- Lifts one corner of a four-rotor indoor toy; turns clockwise seen from above.
- Thrust: 0.17 N in hover, 0.30 N at full power.
- Motor: 1.0 mN m continuous, 1.5 peak, 50,000 rpm unloaded. Shaft 1.0 mm, standing 5.0 mm above the can's top, which is the datum.
- A fixed cap round the shaft reaches 1.1 mm above the datum.
- Free space: radius 29 mm round the axis, up to a grille at 14.9 mm. A guard rim surrounds it from 5.8 to 12.5 mm; the blades should run within that band.
- It hits curtains and furniture, and must not shatter.
- An anticlockwise version runs beside it, so the two need a visible difference.
- Yearly need: 300,000.

Knocks decide the material: polypropylene bends and recovers. Moulding gives the twisted blades in one shot.

I use three blades sweeping 52 mm, which leaves about 3 mm to the guard. The angle falls from 26° at the root to 7.5° at the tip. From 11 mm outward that is a nearly constant pitch, 2π × 16 × tan 12.5° = 22 mm. The chord peaks at 7.2 mm. Sections have 4 % camber, a round nose and a 0.5 mm tail that still fills. I expect hover at 23,400 rpm and 0.87 mN m, inside the motor's continuous rating; full power takes about 1.56 mN m, slightly over its peak. So the controller must hold the motor to 1.5 mN m before this propeller goes into production. That means 23,400 × √(1.5 / 0.87) = 30,700 rpm and 0.17 × 1.5 / 0.87 = 0.293 N, 2 % short of the 0.30 N asked. If the toy needs all of it, the motor must be one with a peak of 1.6 mN m.

At 31,300 rpm a blade of about 0.08 g pulls with some 13 N. Over roughly 2.3 mm² at the root that is 6 MPa, well under polypropylene's yield.

The hub is 4.9 mm across. Its bore is 0.98 mm and 3.3 mm deep, with a lead-in. The shaft's end meets a shoulder there, which keeps the hub 0.6 mm off the cap. One pip on each blade marks the hand.

The part in CadQuery (millimetres):

```python
"""Propeller A. Its hub's foot is at z = 0, 1.7 mm above the datum (the can's top).

CAN_LOW, CAN_TOP and HUB_LOW are heights over the foot of the motor's housing, 21.2 mm below the datum.
"""

import math
import cadquery as cq

PIP, PIP_HEIGHT = 1.0, 0.25  # one pip on the caps and blades of hand A, two on those of hand B
CAN_LENGTH = 20.0
SHAFT_LENGTH = 5.0
CAN_LOW = 1.2
CAN_TOP = CAN_LOW + CAN_LENGTH
HUB_D, HUB_LOW, HUB_HEIGHT, HUB_EDGE = 4.9, 22.9, 9.7, 1.2
HUB_DIMPLE = (1.2, 1.0, 0.25)  # radii and depth
HUB_BORE, HUB_RELIEF, HUB_RELIEF_DEPTH = 0.98, 0.6, 6.5  # the core pin holds the bore to 0.01
HUB_BORE_DEPTH = CAN_TOP + SHAFT_LENGTH - HUB_LOW
BLADES, BLADE_LAND, BLADE_CAMBER = 3, 0.5, 0.04
BLADE_FORM = [(0, 0.33), (1 / 6, 0.55), (1 / 2, 0.7)]  # poles of the aerofoil's skin: share of the chord from the nose, share of the thickness
BLADE_PARTING = 5.4
BLADE = [(1.6, 3.0, 26, 7.0, 0.85), (6, 5.4, 25, 7.0, 0.8), (11, 6.8, 17.5, 7.2, 0.7), (16, 7.2, 12.5, 7.5, 0.7), (21, 6.6, 9.5, 7.8, 0.7), (24.5, 5.4, 8, 7.9, 0.7), (25.9, 3.6, 7.5, 7.9, 0.7)]


def polar(radius, bearing):
    return radius * math.cos(math.radians(bearing)), radius * math.sin(math.radians(bearing))


def pip(at):
    """A hand's mark, on the surface at this point."""
    x, y, z = at
    height = 2 * PIP_HEIGHT
    top = PIP / 2 - height * math.tan(math.radians(3))
    return cq.Workplane(obj=cq.Solid.makeCone(PIP / 2, top, height, cq.Vector(x, y, z - PIP_HEIGHT)))


def blade_points(chord, angle, height, hand):
    """Leading edge, middle and trailing edge of a section's camber line. Hand 1 turns anticlockwise from above."""
    run, rise = polar(chord / 2, angle)
    return (hand * run, height + rise), (0, height + BLADE_CAMBER * chord), (-hand * run, height - rise)


def blade_section(radius, points, thick):
    """An aerofoil about the camber line: a round nose, and a tail that thins to a land."""
    nose, middle, tail = points
    heading = [4 * m - 3 * n - t for n, m, t in zip(nose, middle, tail)]  # of the camber line, at the nose
    upper, lower = [
        [(nose[0] + heading[0] * along, nose[1] + heading[1] * along + side * share * thick) for along, share in BLADE_FORM]
        for side in (1, -1)
    ]
    return (
        cq.Workplane("YZ", origin=(radius, 0, 0))
        .moveTo(*nose)
        .bezier([*upper, (tail[0], tail[1] + BLADE_LAND / 2)], includeCurrent=True)
        .lineTo(tail[0], tail[1] - BLADE_LAND / 2)
        .bezier([*reversed(lower), nose], includeCurrent=True)
        .wire()
        .val()
    )


hand = -1

sections = [blade_section(radius, blade_points(*row, hand), thick) for radius, *row, thick in BLADE]
radius, *row, thick = BLADE[2]
middle = blade_points(*row, hand)[1]
blade = cq.Workplane(obj=cq.Solid.makeLoft(sections)).union(pip((radius, middle[0], middle[1] + thick / 2)))

part = (
    cq.Workplane("XZ")
    .polyline([(0, 0), (HUB_D / 2 - 0.1, 0), (HUB_D / 2, BLADE_PARTING), (HUB_D / 2, HUB_HEIGHT), (0, HUB_HEIGHT)])
    .close()
    .revolve(360, (0, 0), (0, 1))
    .faces(">Z").edges().fillet(HUB_EDGE)
    .faces("<Z").edges().fillet(0.4)
)
for k in range(BLADES):
    part = part.union(blade.rotate((0, 0, 0), (0, 0, 1), k * 360 / BLADES))

dimple = (
    cq.Workplane("XZ")
    .polyline([(0, HUB_HEIGHT - HUB_DIMPLE[2]), (HUB_DIMPLE[1], HUB_HEIGHT - HUB_DIMPLE[2]), (HUB_DIMPLE[0], HUB_HEIGHT), (0, HUB_HEIGHT)])
    .close()
    .revolve(360, (0, 0), (0, 1))
)

# pressed on the 1 mm shaft, from a lead-in to a shoulder that keeps the hub off the cap
bore = (
    cq.Workplane("XZ")
    .polyline([
        (0, 0),
        (HUB_BORE / 2 + 0.3, 0),
        (HUB_BORE / 2, 0.4),
        (HUB_BORE / 2, HUB_BORE_DEPTH),
        (HUB_RELIEF / 2, HUB_BORE_DEPTH),
        (HUB_RELIEF / 2, HUB_RELIEF_DEPTH),
        (0, HUB_RELIEF_DEPTH),
    ])
    .close()
    .revolve(360, (0, 0), (0, 1))
)

result = part.cut(dimple).cut(bore)
```
